A folding camera quadcopter has two short front arms. This part joins the frame's root clamp to the motor pod. Distances run from its inner end.

- Root clamp: 30 mm bore, about 40 mm long, centred at 20.5 mm. Pegs of 3.8 mm enter from above and below at its middle.
- Motor pod: 30 mm bore from 126.5 mm to a stop at 166.5 mm. One 3.8 mm peg enters from below at 146.5 mm.
- Rotor axis at 210.5 mm, with up to 17 N upward.
- Leads leave rearward at 20.5 mm through a grommet with an 11 mm neck.
- A speed controller of 55 x 25 x 8 mm lies inside.
- Aerials nearby must not be screened.
- Rain and wet grass; 6,000 a year, left and right.

The two bores set the outside at 30 mm. The controller measures √(25² + 8²) = 26.2 mm across its corners, so a 1 mm wall, leaving a 28 mm bore, lets it in.

Carbon would be stiffer but conducts, so I take phenolic laminate tube, sawn to 166.5 mm and drilled. The load acts 170 mm beyond the clamp. That is 2,890 N mm and 4.5 MPa in the plain tube, and with a modulus near 8 GPa the rotor rises about 0.4 mm. Strength and stiffness are no concern at this length.

The 4 mm peg holes at 20.5 and 146.5 mm go through both walls. The pod has a peg only below, so this lets the tube be turned over for the other side, with its lead hole still facing aft. One part then serves left and right. The 11 mm lead hole pierces one wall only, and lies within the clamp's length.

CAD program (build123d, mm):

```python
"""Front tube. The same on both sides: it is turned over, so that the leads' hole faces aft."""

from build123d import *

FRONT_REACH = 176
FRONT_LOCK_RADIUS = 28
ARM_D, TUBE_WALL = 30, 1
LUG_W = 13
LEAD_GROMMET = (8, 11, 14)  # bore, hole and flange: the leads leave the tube rearward through this grommet
TUBE_END = -44
PEG_X = -64
PEG_HOLE = 4
RING_L = FRONT_LOCK_RADIUS + LUG_W
FRONT_TUBE_L = FRONT_REACH + TUBE_END + FRONT_LOCK_RADIUS + LUG_W / 2
ON_BASE = (Align.CENTER, Align.CENTER, Align.MIN)


def tube(d, length):
    with BuildPart() as part:
        with BuildSketch(Plane.YZ):
            Circle(d / 2)
            Circle(d / 2 - TUBE_WALL, mode=Mode.SUBTRACT)
        extrude(amount=length)
    return part.part


def arm_tube(length):
    with BuildPart() as part:
        add(tube(ARM_D, length))
        with Locations((length + PEG_X - TUBE_END, 0)):
            Cylinder(PEG_HOLE / 2, 2 * ARM_D, mode=Mode.SUBTRACT)
    return part.part


with BuildPart() as part:
    add(arm_tube(FRONT_TUBE_L))
    with Locations((RING_L / 2, 0)):
        Cylinder(PEG_HOLE / 2, 2 * ARM_D, mode=Mode.SUBTRACT)
        Cylinder(LEAD_GROMMET[1] / 2, ARM_D, rotation=(-90, 0, 0), align=ON_BASE, mode=Mode.SUBTRACT)

result = part.part
```
